Behind each shoulder of a toy robot stands a red, see-through crystal: pure decoration, but the arm carries it, so it must be light, and children will pull at it.

It is pushed onto a cross axle, 4.7 mm over its arms and 1.86 mm thick in each, which stands 7.9 mm out of a block's face, pointing backward. The block rises 3.8 mm above the axle's centre and is 7.8 mm deep; the crystal may lean over it. To one side, a shield's boss starts 4.1 mm from the axle's mid-plane. Keep within 25 mm above the axle. EN 71 applies, so no sharp points or edges. One shape for both shoulders; 100,000 a year.

See-through and hard to break means polycarbonate, deeply tinted.

The crystal is a flat, many-cornered slab that leans up and reaches 19.4 mm above the axle. It is 7.4 mm thick, which leaves 0.4 mm to the shield's boss, and it is the same on both faces, so one mould serves both shoulders. Where it leans over the block its lower edge is 4.4 mm above the axle, 0.6 mm clear. Only the rounded inner corner over the socket's mouth comes lower, to 3.9 mm, which still clears the block by 0.1 mm.

From 13 mm above the axle it thins toward the top but stays about 1.5 mm thick there, so that it looks pointed without being a spike. Thickness alone isn't enough: left square, its edges and its top corner, at 86 degrees, would miss the need for no sharp points or edges. So the outline's corners are rounded to 0.5 mm and the edges of both faces, round the outside and round the hollows, to 0.3 mm. The thinning starts above the notch in the outline, where its fold crosses the rim steeply and the rounding can run on past it.

A solid slab would be heavy and would sink in the mould. Both faces are hollowed to a 1.8 mm web with two low ribs across. The foot stays thick for a blind cross socket 7.8 mm deep, which takes all but 0.1 mm of the axle. The mould splits on the middle plane, with one slide for the socket. Straight walls in the hollows, up to 2.8 mm deep, and on the ribs would drag on the mould, so they have 1 degree of draft, which is 0.05 mm over that depth. The ribs run from wall to wall, which leaves no thin slits at their ends, and their edges are rounded too.

The model, in build123d:

```python
"""Red tip. A crystal in the xy plane that leans up along y, and thins to 1.5 at its top, from a socket along x.

The origin is on the axle's centre line, 3.9 behind the socket's mouth; the block lies toward -x.
"""

from functools import cache
from build123d import *

PITCH = 8
BEAM_W = 7.4
BEAM_H = 7.8
HALF = BEAM_H / 2
LAND = 2.9  # parallel length of the socket, at its blind end
AXLE_D, AXLE_ARM = 4.7, 1.86  # the axle over its arms, and the thickness of each
AXLE_GRIP, AXLE_PLAY = 0.04, 0.06  # a cross hole grips the tips of one pair of arms and springs oval, its other faces are free: it slides with about 12 N
DRAFT = 0.6  # degrees, on the rim and on the socket's flare
HOLLOW_DRAFT = 1  # degrees, on the walls of the hollows
CORNER_R, EDGE_R = 0.5, 0.3  # no sharp points or edges: the outlines' corners, and the edges of both faces
X = Vector(1, 0, 0)
Z = Vector(0, 0, 1)
CUT = Mode.SUBTRACT


def facing(spot, way):
    """A place whose z axis points that way."""
    return Location(Plane(spot, z_dir=way, x_dir=X if abs(way.Z) > 0.9 else Z.cross(way)))


@cache
def axle_hole(depth, through=True):
    """What is cut for an axle, from z = 0 out to that depth: a land that grips along x, then a flared lead-in."""
    with BuildSketch() as plan:
        for d, turn in ((AXLE_D - AXLE_GRIP, 0), (AXLE_D + 2 * AXLE_PLAY, 90)):
            with BuildSketch():
                Circle(d / 2)
                Rectangle(PITCH, AXLE_ARM + AXLE_PLAY, rotation=turn, mode=Mode.INTERSECT)
    section = plan.sketch
    with BuildPart() as hole:
        extrude(section, min(depth, LAND), both=through)
        if depth > LAND:
            mouth = extrude(Pos(0, 0, LAND) * section, depth - LAND, taper=-4 if depth < 5 else -DRAFT)
            if through:
                mirror(mouth, Plane.XY)
    return hole.part


def cut(tool, *places):
    with Locations(*places):
        add(tool, mode=CUT)


def axle_socket(mouth, way, depth=PITCH):
    """A blind cross hole that opens that way."""
    cut(axle_hole(depth + 0.1, False), facing(Vector(mouth) - Vector(way) * depth, way))


def outline(*corners, radius=0):
    with BuildSketch() as sketch:
        Polygon(*corners, align=None)
        if radius:
            fillet(sketch.vertices(), radius)
    return sketch.sketch


def prism(plan, height, angle):
    """An outline extruded up from z = 0, with draft from there and rounded corners; it widens if the angle is negative."""
    with BuildPart() as part:
        extrude(plan, height, dir=Z)
        draft(part.faces().sort_by(Axis.Z)[1:-1], Plane.XY, angle)
        fillet(part.edges().group_by(Axis.Z)[1], CORNER_R)
    return part.part


rim = [(-HALF, -HALF), (HALF + 1.4, -HALF), (HALF + 1.4, 2), (11.5, 9), (9.5, 19.5), (-2, 16.5), (-4, 12), (-9, 10.5), (-9, HALF + 0.5), (-HALF, HALF + 0.5)]
with BuildPart() as tip:
    # One half, from the mould's split up; its fold crosses straight parts of the rim, so that the rounding runs past it
    add(prism(outline(*rim), BEAM_W / 2, DRAFT))
    extrude(Plane.YZ * outline((12.5, HALF), (20.5, 0.25), (20.5, HALF)), 2 * PITCH, both=True, mode=CUT)
    cut(prism(outline((-7.5, 5.9), (7, 5.9), (9.8, 9.4), (8.7, 15.6), (-1, 15.2), (-3, 10.7), (-7.5, 9.3)), LAND, -HOLLOW_DRAFT), (0, 0, 0.9))
    outer = [face for face in tip.faces() if face.normal_at().Z > 0.5 and face.center().Z > 1]  # not the hollow's floor
    fillet([edge for face in outer for edge in face.edges()], EDGE_R)
    for y, start in ((8.2, -8.2), (10.8, -5)):  # ribs across the hollow, from wall to wall, with 1 degree of draft
        extrude(Plane.YZ.offset(start) * outline((y - 0.53, 0.2), (y + 0.53, 0.2), (y + 0.5, 1.9), (y - 0.5, 1.9), radius=EDGE_R), 10 - start, dir=X)
    mirror(about=Plane.XY)
    axle_socket((-HALF, 0, 0), -X, BEAM_H)

result = tip.part
```
